Inside the body of a driverless pallet stacker, a plate with the electrical controls stands upright between two posts. Design the post; 300 are needed a year.

Datum: the deck's top, and the plane of the control plate's front face, which bears on the post.

- The post stands on the steel deck and carries a sloping roof rail, a square steel tube of 30 mm. The rail's underside is 1,094 mm above the deck at the datum plane and falls at 25° towards the plate's side.
- The plate is held at heights of 440, 720 and 1,000 mm, by M6 screws that reach 10 mm past its front face. They are driven from the plate's side, and nobody can reach behind the post.
- Plate and controls weigh about 20 kg, shared by two posts.
- A battery tray's edge stands 33 mm in front of the datum plane.
- Dry indoor air, vibration from driving.

Half of 20 kg is a small load, so the screws and the space decide the section. With no access from behind, the thread has to be in the post itself. A thin tube would need inserts. Solid flat bar of S235, 20 x 30, takes three M6 threads straight through its 20 mm, and the screws use 10 of that.

The 20 mm lies towards the battery and leaves 13 mm to the tray's edge. The 30 mm matches the rail, so both sides are flush for welding.

The bar is sawn square at the foot and mitred at 25° at the top. It is 1,094 mm long on the plate's face and 1,104 on the other, so the rail lies on the whole cut. The three holes are tapped, the post is welded to deck and rail, and it is powder-coated with them, with plugs in the threads, as powder there would jam the screws.

The part in build123d (millimetres):

```python
"""Mid post. Origin on the deck's top, in the middle of the bar; the control plate bears on the face at x = 10."""

import math
from build123d import *

BODY_X = 250
ROOF_Z = 1620
SLOPE = 25
SKIN = 2
TAB_HOLE = 28
DECK_Z = 335
DECK_T = 15
DECK_TOP = DECK_Z + DECK_T
TUBE = 30
MID_POST_X = 510
MID_POST_T = 20
ROOF_RAIL_DROP = SKIN + TAB_HOLE
PANEL_Z = 1070
PANEL_BOLTS_V = (-280, 0, 280)
X = Vector(1, 0, 0)


def sin(degrees):
    return math.sin(math.radians(degrees))


def cos(degrees):
    return math.cos(math.radians(degrees))


def tan(degrees):
    return math.tan(math.radians(degrees))


def roof(x, below=0):
    """Height of the sloping top at x, or of a plane that lies so far below it."""
    return ROOF_Z - (x - BODY_X) * tan(SLOPE) - below / cos(SLOPE)


def facing(at, way, x_dir=None):
    """A place whose z axis points along way."""
    return Location(Plane(origin=at, z_dir=way, x_dir=x_dir))


def rods(d, starts, way, length, mode=Mode.ADD):
    with Locations(*(facing(start, way) for start in starts)):
        Cylinder(d / 2, length, align=(Align.CENTER, Align.CENTER, Align.MIN), mode=mode)


def holes(d, starts, way, depth):
    rods(d, starts, way, depth, Mode.SUBTRACT)


def post_height(x):
    return roof(x, ROOF_RAIL_DROP + TUBE / 2) - DECK_TOP


def frame_post(x, section):
    """In the open part, a post from the deck up to the sloping roof rail."""
    extrude(section.sketch, amount=post_height(x) + TUBE)
    split(bisect_by=Plane(origin=(0, 0, post_height(x)), z_dir=(sin(SLOPE), 0, cos(SLOPE))), keep=Keep.BOTTOM)


with BuildPart() as post:
    with BuildSketch() as section:
        Rectangle(MID_POST_T, TUBE)
    frame_post(MID_POST_X, section)
    holes(6, [(MID_POST_T / 2, 0, PANEL_Z + v - DECK_TOP) for v in PANEL_BOLTS_V], -X, MID_POST_T)

result = post.part
```
